This part carries a front wheel and steers it. The datum is where the kingpin axis crosses the wheel's axis; one part for both sides is wanted.
- Ball joints: M10 screws along the kingpin, seating 46 mm above and below.
- Wheel axle: 20 mm, in two 20 × 42 × 12 bearings. The hub's shoulder is 35 mm outboard, the axle's head 15 mm inboard.
- Brake caliper: two M6 screws, 52 mm ahead and 26 mm above and below, against a face 35 mm outboard.
- Tie rod: M10 screw, 80 mm behind and 20 mm inboard, seating 8 mm above axle height. The middle of its ball is 12 mm above that seat.
- Loads: 2.3 kN up at the tyre, 57 mm outboard; 2.4 kN from the tie rod; 200 N m of braking.
- Wet, salted roads. 200 a year.

Five interfaces in two directions suit a part milled from solid. 7075-T6 is light, which matters on an unsprung part, and strong enough to hold the steel screws in its own threads. It is anodised against salt.

The bearings sit as far apart as the hub and axle head allow: a seat 12 mm deep in each end face, with a 36 mm bore between them that leaves a shoulder for each outer ring. The body narrows from 60 mm at the axle to 26 mm at the ball joints, where only an M10 thread, 18 mm deep, is needed.

The steering arm is 20 mm thick in the direction that the tie rod pushes. At its neck, where the radius toward the body begins, 2.4 kN × 20 mm gives about 45 MPa in bending. The tie rod pushes 20 mm above the arm's middle, and this twist adds about 42 MPa in shear; together they come to some 85 MPa, against a yield strength of about 500 MPa. But the arm sits inboard of the body, and just ahead of the neck the two are joined only between the inner corner on the neck's outboard side and the one on the inboard side of the arm's root. With sharp corners, 19 mm of metal would be left there. 2.4 kN × 37 mm would give it about 74 MPa in bending; the straight pull would add 6 MPa and the height of the ball about 35 MPa, some 115 MPa in all, and the sharp corners can triple this to about 345 MPa. That is more than the 160 MPa or so that 7075-T6 bears in lasting reversed load, even without salt. So both corners have a radius of 8 mm, which widens the join to 24 mm. The same three loads then give 45 + 4 + 24 = 73 MPa; the rounded corners raise this by about half, to a peak of roughly 110 MPa. The caliper bolts to a flange 10 mm thick.

The part is symmetrical about axle height, and the arm is tapped right through. Turned over, it fits the other side.

The part in OpenSCAD (millimetres):

```openscad
// Knuckle. Right side: z is the kingpin and y the axle. Turned over, it serves on the left.

$fn = 96;
eps = 0.01;

FRONT_Y = 262;
M6_CLEAR = 6.6;
LEAD_IN = 0.5;
SHOULDER_W = -22;
LUG_X = 52;
LUG_Z = 26;
EAR_T = 10;
KINGPIN_Y = 205;
BALL_Z = 58;
BALL_W = 12;
CONE_H = 6;
BALL_RISE = CONE_H + BALL_W / 2;
KNUCKLE_HALF = BALL_Z - BALL_RISE;
KNUCKLE_IN = -15;
KNUCKLE_OUT = FRONT_Y + SHOULDER_W - KINGPIN_Y;
BEARING_D = 42;
BEARING_W = 12;
BEARING_SEAT = BEARING_D - 0.02;  // N7
STEER_ARM = 80;
STEER_ARM_IN = 20;
STEER_ARM_T = 16;

// A box between limits, its upright edges rounded.
module block(xs, ys, zs, corner) {
    translate([0, 0, zs[0]])
        linear_extrude(zs[1] - zs[0])
            offset(r = corner) offset(delta = -corner)
                translate([xs[0], ys[0]])
                    square([xs[1] - xs[0], ys[1] - ys[0]]);
}

// A tapped hole down from the origin, with the rest of its drilled hole.
module blind_hole(d, depth, drill_depth, pitch) {
    core = (d - pitch) / 2;
    rotate_extrude()
        polygon([
            [0, eps], [d / 2, eps], [d / 2, -depth], [core, -depth],
            [core, -drill_depth], [0, -drill_depth - core * tan(31)]
        ]);
}

// The chamfer at the mouth of a bore that goes down from the origin.
module lead_in(d) {
    translate([0, 0, -2 * LEAD_IN])
        cylinder(h = 2 * LEAD_IN + eps, r1 = d / 2 - LEAD_IN, r2 = d / 2 + LEAD_IN + eps);
}

KNUCKLE_WAIST = 24;
KNUCKLE_ARM_ROOT = 34;
KNUCKLE_ARM_NECK = 52;
STEER_ARM_FACE = 10 - STEER_ARM_IN;
KNUCKLE_BODY = [
    [-13, KNUCKLE_HALF], [-30, KNUCKLE_WAIST], [-30, -KNUCKLE_WAIST], [-13, -KNUCKLE_HALF],
    [13, -KNUCKLE_HALF], [30, -KNUCKLE_WAIST], [30, KNUCKLE_WAIST], [13, KNUCKLE_HALF]
];
KNUCKLE_BACK = -STEER_ARM_IN - 10;
KNUCKLE_BORE = 36;
STEER_ARM_END = STEER_ARM + 12;
KNUCKLE_ARM_R = 8;  // in both inner corners between body and steering arm, against fatigue
BALL_THREAD = [18, 20.5];  // tapped, drilled
EAR_HOLES = [for (k = [-1, 1]) [-LUG_X, k * LUG_Z]];

// Seen along the axle: the body with its steering arm, and with the caliper's ears if wanted.
module knuckle_outline(ears = false) {
    taper_end = STEER_ARM - 20;
    root = STEER_ARM_T / 2 + 4;
    tip = STEER_ARM_T / 2;

    offset(r = -10.5) offset(delta = 10.5) {
        polygon(KNUCKLE_BODY);
        polygon([[0, -root], [30, -root], [taper_end, -tip], [taper_end, tip], [30, root], [0, root]]);
        if (ears)
            offset(r = 8) offset(delta = -8)
                translate([-LUG_X - 9, -LUG_Z - 9])
                    square([LUG_X + 9, 2 * (LUG_Z + 9)]);
    }
    translate([taper_end - eps, -tip])
        square([STEER_ARM_END - taper_end + eps, STEER_ARM_T]);
}

difference() {
    rotate([90, 0, 0]) {
        translate([0, 0, -KNUCKLE_OUT])
            linear_extrude(EAR_T) knuckle_outline(ears = true);
        translate([0, 0, EAR_T - KNUCKLE_OUT])
            linear_extrude(KNUCKLE_OUT - EAR_T - KNUCKLE_BACK) knuckle_outline();
    }

    // Both cuts run 10 past the part, so that only their inner corners leave a radius on it
    block([-40, KNUCKLE_ARM_ROOT], [KNUCKLE_BACK - 10, KNUCKLE_IN],
          [-KNUCKLE_HALF - 1, KNUCKLE_HALF + 1], KNUCKLE_ARM_R);
    block([KNUCKLE_ARM_NECK, STEER_ARM_END + 10], [STEER_ARM_FACE, KNUCKLE_OUT + 10],
          [-KNUCKLE_HALF - 1, KNUCKLE_HALF + 1], KNUCKLE_ARM_R);

    // Bore and bearing seats
    rotate([90, 0, 0])
        translate([0, 0, -KNUCKLE_OUT - eps])
            cylinder(h = KNUCKLE_OUT - KNUCKLE_IN + 2 * eps, d = KNUCKLE_BORE);
    for (mouth = [[KNUCKLE_OUT, 1], [KNUCKLE_IN, -1]])
        translate([0, mouth[0], 0]) rotate([-90 * mouth[1], 0, 0]) {
            translate([0, 0, -BEARING_W])
                cylinder(h = BEARING_W + eps, d = BEARING_SEAT);
            lead_in(BEARING_SEAT);
        }

    // Caliper's ears
    rotate([90, 0, 0])
        for (p = EAR_HOLES)
            translate([p[0], p[1], -KNUCKLE_OUT - eps])
                cylinder(h = EAR_T + 2 * eps, d = M6_CLEAR);

    // Steering arm
    translate([STEER_ARM, -STEER_ARM_IN, 0])
        cylinder(h = STEER_ARM_T + 2 * eps, d = 10, center = true);

    // Kingpin balls
    for (k = [0, 1])
        mirror([0, 0, k])
            translate([0, 0, KNUCKLE_HALF])
                blind_hole(10, BALL_THREAD[0], BALL_THREAD[1], 1.5);
}
```
